Under the tail of a small home robot, a loose 12 mm steel ball must be kept from falling out, and the tail must ride up over thin door strips. Datum: the ball's centre; x backward, z up; the floor is at z = -6.

- The ball sits in a cup, 15.1 mm across outside, which ends at z = 0.
- Close the foot of a pedestal, 18.4 x 31.2 mm with 9 mm corners, long in y, whose rim ends at z = 0. Inside, it is 16 x 28.8 mm with 7.8 mm corners.
- Bear against the cup's ears, undersides at z = 6, at y = ±11. Two 2 mm screws, 8 mm long, go up there; they need 5 mm of thread above z = 7.5.
- Runners ahead of the pedestal bring a strip's edge in at z = -2.
- Stay at least 2 mm off the floor; no screw head may catch.
- 30,000 a year.

The ball rubs here whenever the robot is lifted or bumped, so I mould the ring in acetal. Its seat is part of a 12.3 mm sphere. At the lower edge, z = -3.4, the opening is 10.25 mm, so a 12 mm ball can't fall out, yet 2.6 mm of it stands below the ring.

The ring covers the pedestal's whole foot. Its outer edge ends at z = -1.6, just above the runners' level, and from there it slopes down at about 28 degrees toward the ball. A strip's edge slides down the slope and onto the ball.

Two posts rise to the cup's ears and clamp them. The screw heads sit deep inside these posts, at z = 4.5, under 1.5 mm of material. That leaves the 8 mm screws 5 mm in the housing and keeps their heads far from any strip. The mould parts at the ball's equator, so the seat needs no slide.

CAD program (build123d, mm):

```python
"""Ball ring. A shoe under the whole pedestal: it takes over from the skid's runners, and its screws lie deep in their wells."""

import math
from build123d import *

THIN = 1.5  # inner walls
DRAFT = 0.6
CLEAR = 2.3
HEAD_ROOM = 4.4
BALL_D = 12
BALL_SCREW_Y = 11
BALL_PLAY = 0.15
SHOE_EDGE, SHOE_LOW, SHOE_TIP_R = 1.6, 3.4, 5.8  # the ring slopes from its edge down to the ball
PEDESTAL_SIZE = (18.4, 31.2)
Z = Vector(0, 0, 1)


def slope(degrees):
    return math.tan(math.radians(degrees))


def post(d, tip, root, at=(0, 0), draft=DRAFT):
    """A round boss, or the pin that cores a hole: d across at its tip, and wider toward its root."""
    way = math.copysign(1, root - tip)
    plane = Plane((*at, tip), x_dir=(0.6, 0.8, 0), z_dir=Z * way)
    if not draft:
        return Solid.make_cylinder(d / 2, abs(root - tip), plane)
    return Solid.make_cone(d / 2, d / 2 + abs(root - tip) * slope(draft), abs(root - tip), plane)


def block(size, tip, root, at=(0, 0), corner=0.0, draft=DRAFT):
    """A rib, pad or pocket: size at its tip, and wider toward its root."""
    with BuildPart() as solid:
        for z, grow in ((tip, 0), (root, abs(root - tip) * slope(draft))):
            with BuildSketch(Plane.XY.offset(z)), Locations(at):
                if corner:
                    RectangleRounded(size[0] + 2 * grow, size[1] + 2 * grow, corner + grow)
                else:
                    Rectangle(size[0] + 2 * grow, size[1] + 2 * grow)
        loft(ruled=True)
    return solid.part.solid()


def sides(x, y):
    return [(x, -y), (x, y)]


bore, ears = BALL_D + 2 * BALL_PLAY, sides(0, BALL_SCREW_Y)
with BuildPart() as ring:
    add(block(PEDESTAL_SIZE, -SHOE_EDGE, 0, corner=9, draft=1))
    with BuildSketch(Plane.XY.offset(-SHOE_EDGE)):
        RectangleRounded(*PEDESTAL_SIZE, 9)
    with BuildSketch(Plane.XY.offset(-SHOE_LOW)):
        RectangleRounded(2 * SHOE_TIP_R, 2 * SHOE_TIP_R + 0.4, SHOE_TIP_R - 0.2)
    loft(ruled=True)
    add([post(HEAD_ROOM + 1.8, BALL_D / 2, 0, at) for at in ears])
    Sphere(bore / 2, rotation=(0, 0, 45), mode=Mode.SUBTRACT)
    add([post(HEAD_ROOM - 0.2, BALL_D / 2 - THIN, -SHOE_LOW, at) for at in ears], mode=Mode.SUBTRACT)
    add([post(CLEAR, BALL_D / 2, 0, at, 0) for at in ears], mode=Mode.SUBTRACT)

result = ring.part
```
